Left thigh of a 200 mm walking robot; 200 a year. Datum: the hip's pitch axis, x outboard from the hip's roll axis, y back, z up, in mm.

At the hip a servo block fills x −5.4 to 19.5 and reaches 7.3 below the axis, 5.75 ahead and 18.8 behind, or 22.2 at the boss for its servo's ear. Above the axis its bracket overhangs your inner cheek and leaves it a radius of 7. On the axis it offers a pin head, 4.5 across, from x −5.4 to −7.1, and a horn with its outer face at x 23.7, its 10.7 long arm pointing down. The shaft is tapped M2. The thigh swings 80° forward and 30° back.

The thigh carries the knee servo: axis at y 6, z −29, output outboard, bottom at x −4.8. Its case is 23 × 11.5 × 21, with ears 14.5 up. The shin's cheeks run outside x −7.1 and 21.4, rounded to a radius of 7 about the knee's axis. On the outer one a pad round the horn stands in to x 20.0; its radius is 5 at the axis, and it reaches 12.2 down the shin. With the knee straight, the bridge that joins the cheeks in front lies 8.8 below the knee's axis. Behind, the cheeks bulge to a radius of 10 about a point 9 below that axis; the shin bends back by up to 100°, which brings the bulge up behind your cheeks. The shin turns on a pin pressed into your part, its shank 3.08 across and 1.9 long. Leads of 1 mm wires from the ankle pass close behind the knee servo. Both servos stall at 0.18 N m.

Two cheeks straddle the hip block, joined by a bridge in front, clear of the block. The inner cheek is 2.8 mm thick and springs over the pin head through a ramped groove. The outer one is 3.6 mm thick, with a channel that slides over the horn, and one M2 screw locks it.

The knee servo lies across the thigh with its far end forward and 5° down. An open frame with 1.6 mm walls holds it. The servo goes up from below, then 1.2 mm sideways behind a 1 mm lip, and a single screw in its rear ear fixes it. A post over its top leaves 1.4 mm for that move.

The frame's rear edges are bevelled, 3.5 × 6 mm above the screw, so the ankle's leads aren't pinched. In sintered PA12, built on its front, the bridge and the cheeks' length lie along the layers.

CAD program (build123d, mm):

```python
"""Left thigh."""

import math
from functools import cache
from build123d import *

CUT = Mode.SUBTRACT
SERVO_W, SERVO_L, CASE_H, BOSS_H = 11.5, 23, 21, 24
NEAR, FAR = SERVO_W / 2, SERVO_L - SERVO_W / 2
EAR_Z = 14.5
EAR_HOLE_OUT = 2.5
NEAR_EAR = -NEAR - EAR_HOLE_OUT
SPLINE_H = 2.6
LEAD_Z = 1.6
FIT = 0.15  # round a servo in its pocket
POCKET = NEAR + FIT
HORN_R, HORN_TIP_R, HORN_ARM, HORN_T, HORN_WEB, HORN_FIT = 3.3, 1.7, 9, 1.6, 0.5, 0.2
RIB_R, RIB_CRUSH = 0.6, 0.07  # crush ribs in the horn's seat
HORN_TOP = BOSS_H + SPLINE_H + HORN_WEB
IDLE_WALL, PIVOT_BORE = 2, 3
PIN_HEAD_D = 4.5
PIN_HEAD_H = 1.7
PIN_BARB, PIN_FIT, CHANNEL_L = 0.75, 0.15, 9
MARK_W, MARK_DEEP, MARK_SPAN = 0.6, 0.4, (3.8, 13)  # the lines that a joint is zeroed by
IDLE_IN, IDLE_OUT = -IDLE_WALL - 0.3, -5.1
DRIVEN_IN, DRIVEN_OUT = BOSS_H + 0.8, 28.4
FORK_MID = (IDLE_OUT + DRIVEN_OUT) / 2
FORK_HALF = DRIVEN_OUT - FORK_MID
PILOT_D = 1.6
CLEAR_D = 2.3
BOSS_D = 4.8
PILOT_DEEP = 6.8
PITCH_X, KNEE_X = -3.4, -4.8  # the servos' bottoms
KNEE_BEVELS = ((3.5, 6), (1.4, 1.4))
THIGH_H = 29
KNEE_BACK = 6
KNEE_TILT = 5
THIGH_R, THIGH_END, THIGH_REAR, THIGH_CORNER = 6.6, -20.3, 7, (2.2, 3.5)
THIGH_BRIDGE = ((-8, -10), (-3.6, THIGH_END))  # its front face, top and bottom
BRIDGE_T = 3.2
FRAME_T, FRAME_FRONT, FRAME_LIP, POST = 1.6, 11.2, 1, (9, 12.8, 22.4, 25.6)


def brick(x0, x1, y0, y1, z0, z1, mode=Mode.ADD):
    with Locations(((x0 + x1) / 2, (y0 + y1) / 2, (z0 + z1) / 2)):
        Box(abs(x1 - x0), abs(y1 - y0), abs(z1 - z0), mode=mode)


def post(d, z0, z1, x=0, y=0, mode=Mode.ADD):
    with Locations((x, y, (z0 + z1) / 2)):
        Cylinder(d / 2, abs(z1 - z0), mode=mode)


def bore(d, mouth, end, x=0, y=0, lead=0.3):
    """A hole along z with a chamfered mouth."""
    way = math.copysign(1, end - mouth)
    post(d, mouth, end, x, y, CUT)
    with Locations(Pos(x, y, mouth + way * lead / 2) * Rot(90 - 90 * way, 0, 0)):
        Cone(d / 2 + lead, d / 2, lead, mode=CUT)


def frame(origin, x_dir, z_dir, side=1):
    """A place, given for the left side."""
    flip = lambda v: (side * v[0], v[1], v[2])
    return Location(Plane(flip(origin), flip(x_dir), flip(z_dir)))


def wrap(circles, plane=Plane.XY):
    """The outline that wraps the circles (u, v, radius), which are given anticlockwise."""
    pairs = list(zip(circles, [*circles[1:], circles[0]]))
    normals = [math.atan2(b[1] - a[1], b[0] - a[0]) - math.acos((a[2] - b[2]) / math.dist(a[:2], b[:2])) for a, b in pairs]
    rim = lambda c, t: (c[0] + c[2] * math.cos(t), c[1] + c[2] * math.sin(t))
    with BuildSketch(plane) as outline:
        with BuildLine():
            for (a, b), before, after in zip(pairs, [normals[-1], *normals], normals):
                ThreePointArc(rim(a, before), rim(a, before + (after - before) % math.tau / 2), rim(a, after))
                Line(rim(a, after), rim(b, after))
        make_face()
    return outline.sketch


def ear_pilot(x):
    bore(PILOT_D, EAR_Z, EAR_Z - PILOT_DEEP, x)


def pivot_bore():
    bore(PIVOT_BORE, -IDLE_WALL, 0, lead=0.2)


def zero_line(pivot, along, out):
    """A line in a driven cheek's face. In the upright stance it lies along the servo and points to the hole in its ear."""
    with Locations(frame(pivot, along, out)):
        brick(*MARK_SPAN, -MARK_W / 2, MARK_W / 2, -MARK_DEEP, 0, CUT)


def horn_outline(z, more=0):
    return wrap([(0, 0, HORN_R + more), (HORN_ARM, 0, HORN_TIP_R + more)], Plane.XY.offset(z))


@cache
def horn_seat(channel=True):
    """Keys the horn, whose arm points to +x and wedges between four crush ribs. In a fork's cheek it slides in from -x through a flared channel."""
    half, flank = HORN_R + HORN_FIT, math.asin((HORN_R - HORN_TIP_R) / HORN_ARM)
    ribs = [(x + (r + RIB_R - RIB_CRUSH) * math.sin(flank), s * (r + RIB_R - RIB_CRUSH) * math.cos(flank))
            for x, r in ((0, HORN_R), (HORN_ARM, HORN_TIP_R)) for s in (1, -1)]
    with BuildPart() as seat:
        extrude(horn_outline(BOSS_H, HORN_FIT), HORN_TOP - BOSS_H)
        if channel:
            with BuildSketch(Plane.XY.offset(BOSS_H)):
                Polygon((0, -half), (0, half), (-half, half), (-CHANNEL_L, half + 1), (-CHANNEL_L, -half - 1), (-half, -half), align=None)
            extrude(amount=HORN_TOP - BOSS_H)
        with Locations(*[(x, y, HORN_TOP - HORN_T) for x, y in ribs]):
            Cylinder(RIB_R, HORN_T, align=(Align.CENTER, Align.CENTER, Align.MIN), mode=CUT)
            if not channel:  # lead-in for a horn that is pushed in along its axis
                Cone(RIB_R - HORN_FIT, RIB_R, RIB_R, align=(Align.CENTER, Align.CENTER, Align.MAX), mode=CUT)
        post(CLEAR_D, HORN_TOP, HORN_TOP + 5)
    return seat.part


@cache
def pin_seat():
    """A blind socket for the pivot pin's head, reached from -x over a ramp that springs the cheek aside.
    The head can't tip or lift over the barb: the pin is fast in the link, and the screwed horn locates the link. A blade under the cheek lets it go."""
    r, floor = PIN_HEAD_D / 2 + PIN_FIT, -IDLE_WALL - PIN_HEAD_H
    with BuildPart() as seat:
        with BuildSketch(Plane.XZ):
            Polygon((0, -IDLE_WALL), (-CHANNEL_L, -IDLE_WALL), (-CHANNEL_L, floor - PIN_FIT), (-2.5 * r, floor - PIN_FIT),
                    (-1.4 * r, floor + PIN_BARB), (0, floor + PIN_BARB), align=None)
        extrude(amount=r - PIN_FIT / 3, both=True)
        post(2 * r, floor - PIN_FIT, -IDLE_WALL)
    return seat.part


def thigh_fork(side=1):
    return frame((PITCH_X, 0, 0), (0, 0, -1), (1, 0, 0), side)


def knee_seat(side=1):
    tilt = math.radians(KNEE_TILT)
    return frame((KNEE_X, KNEE_BACK, -THIGH_H), (0, -math.cos(tilt), -math.sin(tilt)), (1, 0, 0), side)


@cache
def make_left_thigh():
    """Two cheeks over the hip's pitch servo, a bridge in front, and a frame for the knee servo."""
    (top_y, top_z), (low_y, low_z) = THIGH_BRIDGE
    r, wall = 0.8, POCKET + FRAME_T
    cheek = [(0, 0, THIGH_R), (top_y + r, top_z - r, r), (low_y + r, low_z + r, r), (THIGH_REAR - 2, low_z + 2, 2)]
    with BuildPart() as part:
        extrude(wrap(cheek, Plane.YZ.offset(PITCH_X + IDLE_OUT)), 2 * FORK_HALF)
        outside = part.faces().filter_by(Axis.X).sort_by(Axis.X)
        fillet(outside[0].edges() + outside[-1].edges(), 0.6)
        with BuildSketch(Plane.XZ):  # the lower corners are clipped
            for x, s in ((PITCH_X + IDLE_OUT, 1), (PITCH_X + DRIVEN_OUT, -1)):
                Polygon(*[(x, low_z), (x + s * THIGH_CORNER[0], low_z), (x, low_z + THIGH_CORNER[1])][::s], align=None)
        extrude(amount=2 * THIGH_R, both=True, mode=CUT)
        zero_line((PITCH_X + DRIVEN_OUT, 0, 0), (0, 1, 0), (1, 0, 0))
        with BuildSketch(Plane.YZ.offset(PITCH_X + IDLE_IN)):  # the gap between the cheeks leaves the bridge
            Polygon((top_y - 1, top_z + 0.2), (top_y + BRIDGE_T, top_z - r), (THIGH_REAR + 1, low_z - 0.5),
                    (THIGH_REAR + 1, THIGH_R + 1), (top_y - 1, THIGH_R + 1), align=None)
        extrude(amount=DRIVEN_IN - IDLE_IN, mode=CUT)
        with Locations(knee_seat()):  # its -y is up
            back, top = NEAR_EAR - BOSS_D / 2, BOSS_H + 0.4
            brick(back, FRAME_FRONT, -wall, -POCKET, -IDLE_WALL, top)
            brick(-1, NEAR + 2.5, -wall - 2.4, -POCKET, -IDLE_WALL, top)
            brick(back, 0, -wall, BOSS_D / 2, -IDLE_WALL, 0)
            post(2 * NEAR, -IDLE_WALL, 0)
            brick(0, FRAME_FRONT, -wall, wall, -IDLE_WALL, FRAME_LIP)
            brick(*POST[:2], -wall, NEAR, *POST[2:])  # post over the servo's top, with its root
            brick(NEAR, POST[1], -wall - 1, -POCKET, EAR_Z + 3.5, POST[3])
            brick(back, -POCKET, -wall, BOSS_D / 2, 0, EAR_Z)
            brick(-POCKET, FAR, -POCKET, POCKET, -FIT, CASE_H, CUT)
            brick(back, -POCKET, -BOSS_D / 2, wall, -FIT, LEAD_Z + 2, CUT)  # for the lead
            ear_pilot(NEAR_EAR)
            pivot_bore()
        with BuildSketch(Plane(knee_seat()).offset(-IDLE_WALL)):  # bevels over the leads
            for y, s, (deep, high) in zip((-wall, BOSS_D / 2), (1, -1), KNEE_BEVELS):
                Polygon(*[(back, y), (back + deep, y), (back, y + s * high)][::s], align=None)
        extrude(amount=top + IDLE_WALL, mode=CUT)
        with Locations(thigh_fork()):
            add(horn_seat(), mode=CUT)
            add(pin_seat(), mode=CUT)
    return part.part


result = make_left_thigh()
```
